Please design the seat for the head of the bolt that holds a prosthetic foot to its ankle adapter. Datum: the bolt's axis, z = 0 on the underside of a carbon laminate spring, up toward the ankle.

The laminate is 10.8 mm thick, may vary by a few tenths, and has a 22 mm bore, countersunk at 90° to 23.6 mm on its underside. Glass plies cover its faces, and epoxy seals the bore round the part, so that wet carbon touches no zinc. It should see no more than 50 MPa. Above it an aluminium block has a 22 mm counterbore up to z = 14.3, and the adapter's face is at z = 23.8. The bolt is an M10 × 43 cap screw with a head 16 across and 10 high. It is tightened to 41 N m at every refit, about 20 kN, and may see 25 kN in a stumble. Its tip must stand 23 to 25 mm above the adapter's face. The part also locates the spring on the block.

Screw heads begin 21 mm from the axis, and there is 7 mm of room below the laminate. Wet shoes are normal. 5,000 a year.

Every surface here is round about the bolt, so the part is turned from bar. The steel is 42CrMo4 at 34 HRC with a zinc flake coat, because the head is turned on it at each refit and the flange bends.

The 37 mm flange spreads 20 kN over about 580 mm² of laminate, 34 MPa, or 43 in a stumble. At 5 mm thick it sees roughly 290 MPa at the neck, which tempered steel carries easily.

To place the bolt's tip, the head sinks 9.3 mm into a 16.5 mm counterbore. That gives a 19.5 mm grip and a tip 23.5 mm above the adapter's face. The neck's wall is then in tension: 20 kN over 159 mm² is 125 MPa.

The neck is 21.8 mm across, 0.2 mm under the bores it locates in. It ends at z = 12.8, 1.5 mm short of the counterbore's floor, so a thin laminate still gets clamped. A 0.8 mm radius eases its root.

CAD program (CadQuery, mm):

```python
"""Bolt seat."""

import cadquery as cq

heel_height, build_height = 10, 47
seat_z = heel_height + build_height
plate_top = 44
ply_t = 0.15
root_plies = 70
glass_plies = 2  # one on each face of the root, so that wet carbon touches neither aluminium nor zinc
plate_root_t = (root_plies + glass_plies) * ply_t
plate_under = plate_top - plate_root_t
plate_bore = 22
bolt_bore = 10.5
pilot_depth = 3.5  # a counterbore of the plate's bore takes the bolt seat's neck
flange_d, flange_t, seat_chamfer = 37, 5, 0.5
head_room_d, head_room_r, bolt_grip = 16.5, 0.4, 19.5  # the bolt's head is sunk in the neck, and its tip stands 23.5 mm above the adapter seat
neck_play, neck_gap, neck_r = 0.2, 1.5, 0.8  # round the neck, over its end, and at its root
neck_d, neck_l = plate_bore - neck_play, plate_root_t + pilot_depth - neck_gap
head_room_depth = seat_z - bolt_grip - plate_under + flange_t


def make_bolt_seat():
    bore, room, neck, flange, floor, c = bolt_bore / 2, head_room_d / 2, neck_d / 2, flange_d / 2, head_room_depth - flange_t, seat_chamfer
    return (
        cq.Workplane("XZ")
        .moveTo(room + c, -flange_t)
        .lineTo(flange - c, -flange_t)
        .lineTo(flange, c - flange_t)
        .lineTo(flange, -c)
        .lineTo(flange - c, 0)
        .lineTo(neck + neck_r, 0)
        .tangentArcPoint((-neck_r, neck_r))
        .lineTo(neck, neck_l - c)
        .lineTo(neck - c, neck_l)
        .lineTo(bore, neck_l)
        .lineTo(bore, floor + c)
        .lineTo(bore + c, floor)
        .lineTo(room - head_room_r, floor)
        .tangentArcPoint((head_room_r, -head_room_r))
        .lineTo(room, c - flange_t)
        .close()
        .revolve(360, (0, 0, 0), (0, 1, 0))
    )


result = make_bolt_seat()
```
